A flat wooden axle in a school kit is held in its joint by a small cross piece that pupils push in, and pull out when the arm comes apart.

- The axle is 3 mm thick. Its slot, straight through, is 3.9 mm wide and 3.2 mm along the axle.
- The piece must hold by itself, without glue, though cut widths vary by about 0.1 mm.
- It must not squeeze the joint along the axle.
- A child's fingers must get hold of it.
- There is free room on both sides of the axle.
- Two go in each kit, 4,000 a year.

Widths vary, so a parallel peg would be loose in one kit and too tight in the next. A slow taper takes up the difference. The wedge is 3 mm MDF, laser-cut, and narrows from 4.2 mm under its head to 3.2 mm at the tip, over 20 mm. That is 1 in 20, so an error of 0.1 mm in width only moves the point where it bites by 2 mm.

At nominal size it bites 5.6 mm short of the head. A narrow wedge or a wide slot can use that length before the head lands on the axle.

The taper lies across the axle. Along the axle the wedge is just the board's thickness, 3 mm in a 3.2 mm slot, so driving it harder does not clamp the joint. The head, 8 mm wide and 4 mm deep, gives fingers something to pull, and the tip's corners are rounded.

The part in build123d (millimetres):

```python
"""Wedge."""

from build123d import *

T = 3
WEDGE_L, WEDGE_W, WEDGE_HEAD, WEDGE_DRAW, WEDGE_TAPER = 20, 4, 8, 4, 1 / 20  # it bites a little short of its head


def outline(corners):
    """A face through corners (x, y) or (x, y, radius), listed anticlockwise."""
    with BuildSketch(mode=Mode.PRIVATE) as face:
        Polygon(*[c[:2] for c in corners], align=None)
        for x, y, radius in (c for c in corners if len(c) == 3):
            fillet(face.vertices().sort_by_distance((x, y, 0))[0], radius)
    return face.sketch


def both_sides(corners):
    """The corners of one half, followed by their mirror images in the x axis."""
    return corners + [(c[0], -c[1], *c[2:]) for c in reversed(corners)]


root = (WEDGE_W + WEDGE_TAPER * WEDGE_DRAW) / 2
with BuildPart() as wedge:
    with BuildSketch():
        add(outline(both_sides([(WEDGE_L, root - WEDGE_TAPER * WEDGE_L / 2, 1), (0, root), (0, WEDGE_HEAD / 2), (-WEDGE_W, WEDGE_HEAD / 2, 2)])))
    extrude(amount=T / 2, both=True)

result = wedge.part
```
